The outer segment of a prosthetic finger needs its body: light, natural in shape and cheap to replace. Three fingers share it, so 30 a year.

Origin at the middle joint's pin, x toward the tip, z toward the back:
- Two metal plates carry it, each from 2 to 5 mm off the middle plane. They have a 5.3 mm radius disc round the pin, a lobe of 2.5 mm radius at (3.5, -6.6) and a tang of 2.4 mm radius at (18, -3.8), where a 2 mm cross pin, 14 mm long, goes through. One end of the cross pin is knurled to 2.15 mm over 2 mm, and grips the body.
- A link's end, 2.8 mm in radius and 2 mm thick, sits between the plates at (3.5, -6.6).
- The segment behind is 17.2 mm wide and ends in a 4.3 mm radius round the pin. The joint goes from 15° backward to 80° closed.
- A rubber pad is glued underneath. Its flat back is tilted 20° down, 3.2 mm under the body's line, from 26.5 mm out to the tip.

Knocks reach 20 N at the end. The tip should lie 40 to 50 mm out.

The shape is free-form and the numbers are small, so it is printed in PLA, which is stiff, and painted.

The body leaves the joint at a fixed 20° bend. An open finger then looks relaxed, and the pad faces the thumb. It ends 45.5 mm from the pin and narrows from 16.2 mm near the joint to a rounded tip.

Two pockets, 3.3 mm wide, take the 3 mm plates with 0.15 mm on each side. They open to the rear, so the body pushes on from the front and one cross pin locks it. A knock loads that pin with 20 N x 45.5 / 18.4 = 49 N. It bears on 7.4 mm of plastic, at 3.3 MPa.

Between the pockets a hollow clears the link's end. The rear face is cut to a round of 4.7 mm radius about the pin, with a slanted relief below, so it clears the segment behind from open to closed. The step behind the pad is cut 0.1 mm further back, so that the pad drops in.

CAD program (FreeCAD, mm):

```python
"""Fingertip."""

import math

import FreeCAD as App
import Part
from FreeCAD import Vector

DOWEL = 2
TIP = 45.5
TIP_CRANK = (7.5, -62)  # the link's pin in the metal plates: radius and angle from the joint's pin
TIP_SHEET = 3
LUG_HALF = 5
SHELL_EAR = 4.3
TIP_BEND = 20  # the outer segment's built-in bend
TIP_DISC = 5.3
CROSS_PIN = (18, -3.8)
TIP_ROWS = [(-0.1, 7.8, -8.5, 5.0), (0.13, 8.1, -8.4, 7.6), (0.3, 7.9, -6.8, 8.7), (0.48, 7.5, -5.4, 8.7), (0.68, 7.0, -5.8, 7.6), (0.84, 6.6, -6.4, 6.3)]
PAD_LENGTH, PAD_BACK = 19, -3.2  # the black rubber pad lies flush under the fingertip

ORIGIN, Y_AXIS = Vector(0, 0, 0), Vector(0, 1, 0)


def polar(radius, angle):
    return Vector(radius * math.cos(math.radians(angle)), 0, radius * math.sin(math.radians(angle)))


def heading(vector):
    return math.degrees(math.atan2(vector.z, vector.x))


def outline(*circles):
    """The face inside a band that runs anticlockwise round circles (x, z, radius); it passes a negative radius on the other side."""
    spans = []
    for a, b in zip(circles, circles[1:] + circles[:1]):
        start, end = Vector(a[0], 0, a[1]), Vector(b[0], 0, b[1])
        step = end - start
        out = polar(1, heading(step) - math.degrees(math.acos((a[2] - b[2]) / step.Length)))
        spans.append((start + out * a[2], end + out * b[2]))
    edges = []
    for (start, end), (onward, _) in zip(spans, spans[1:] + spans[:1]):
        edges.append(Part.LineSegment(start, end).toShape())
        chord = onward - end
        if chord.Length > 1e-6:
            # the arc leaves along the line, so its middle lies between the line's direction and the chord's
            way = (end - start).normalize() + (onward - end).normalize()
            middle = end + way * (chord.Length / way.Length ** 2)
            edges.append(Part.Arc(end, middle, onward).toShape())
    return Part.Face(Part.Wire(edges))


def slab(face, half, y=0):
    """A face in the XZ plane, thickened by half to each side of the height y."""
    return face.translated(Vector(0, y - half, 0)).extrude(Vector(0, 2 * half, 0))


def eased(rows, count):
    """Rows at even steps, on curves that pass through the given ones and never overshoot them."""
    steps = [math.hypot(b[0] - a[0], max(abs(v - u) for u, v in zip(a[1:], b[1:]))) for a, b in zip(rows, rows[1:])]
    rates = [[(v - u) / h for u, v in zip(a, b)] for a, b, h in zip(rows, rows[1:], steps)]
    slopes = [rates[0], *([2 * p * q / (p + q) if p * q > 0 else 0 for p, q in zip(a, b)] for a, b in zip(rates, rates[1:])), rates[-1]]
    marks, out = [0], []
    for h in steps:
        marks.append(marks[-1] + h)
    for i in range(count):
        s = marks[-1] * i / (count - 1)
        k = max(j for j in range(len(steps)) if marks[j] <= s)
        t, h = (s - marks[k]) / steps[k], steps[k]
        out.append([(1 + 2 * t) * (1 - t) ** 2 * a + t * (1 - t) ** 2 * h * p + t * t * (3 - 2 * t) * b + t * t * (t - 1) * h * q for a, b, p, q in zip(rows[k], rows[k + 1], slopes[k], slopes[k + 1])])
    return out


def oval(x, y0, y1, z0, z1, mid, upper=0.56, lower=0.56):
    """A section across X, widest at the height mid. upper, lower: 0.55 is an ellipse, 0.9 nearly square."""
    y, edges = (y0 + y1) / 2, []
    for side, z, full in ((y1, z1, upper), (y0, z1, upper), (y0, z0, lower), (y1, z0, lower)):
        points = [Vector(x, side, mid), Vector(x, side, mid + (z - mid) * full), Vector(x, y + (side - y) * full, z), Vector(x, y, z)]
        curve = Part.BezierCurve()
        curve.setPoles(points if len(edges) % 2 == 0 else points[::-1])
        edges.append(curve.toShape())
    return Part.Wire(edges)


def domed(rows, end):
    """Rows (x, y0, y1, z0, z1), closed by a dome that reaches x = end."""
    x, y0, y1, z0, z1 = rows[-1]
    y, z = (y0 + y1) / 2, (z0 + z1) / 2
    return rows + [(x + (end - x) * math.sqrt(1 - f * f), y + (y0 - y) * f, y + (y1 - y) * f, z + (z0 - z) * f, z + (z1 - z) * f) for f in (0.93, 0.8, 0.65, 0.5, 0.35, 0.2, 0.08)]


def tip_skin(length):
    rows = domed([(share * length, -half, half, z0, z1) for share, half, z0, z1 in TIP_ROWS], length)
    sections = [oval(*row, (row[3] + row[4]) / 2, 0.6, 0.6).rotated(ORIGIN, Y_AXIS, TIP_BEND) for row in eased(rows, 30)]
    return Part.makeLoft(sections, True, False, False, 8)


tip = tip_skin(TIP)

# the pad's room, under its flat back
pad = Part.makeBox(30.1, 20, 10, Vector(TIP - PAD_LENGTH - 0.1, -10, PAD_BACK - 10))
tip = tip.cut(pad.rotated(ORIGIN, Y_AXIS, TIP_BEND))

# its back clears the first segment from open to shut
corners = [(-12, -20), (13, -20), (4.2, -2), (3.2, 3), (3.2, 12), (-12, 12), (-12, -20)]
back = Part.Face(Part.makePolygon([Vector(x, 0, z) for x, z in corners]))
tip = tip.cut(slab(back, 10))
tip = tip.cut(Part.makeCylinder(SHELL_EAR + 0.4, 20, Vector(0, -10, 0), Y_AXIS))

# pockets for the tangs
tang = outline((0, 0, TIP_DISC + 0.1), (0, -10, 0), (7, -9.6, 0), (9.5, -6.3, 0), (*CROSS_PIN, 2.55))
for side in (1, -1):
    tip = tip.cut(slab(tang, TIP_SHEET / 2 + 0.15, side * (LUG_HALF - TIP_SHEET / 2)))

# room for the coupling link's end
crank = polar(*TIP_CRANK)
tip = tip.cut(slab(outline((0, 0, TIP_DISC), (0, -12, 0), (crank.x, crank.z, 3.6)), LUG_HALF - 1))

tip = tip.cut(Part.makeCylinder(DOWEL / 2, 20, Vector(CROSS_PIN[0], -10, CROSS_PIN[1]), Y_AXIS))

result = tip
Part.show(result)
```
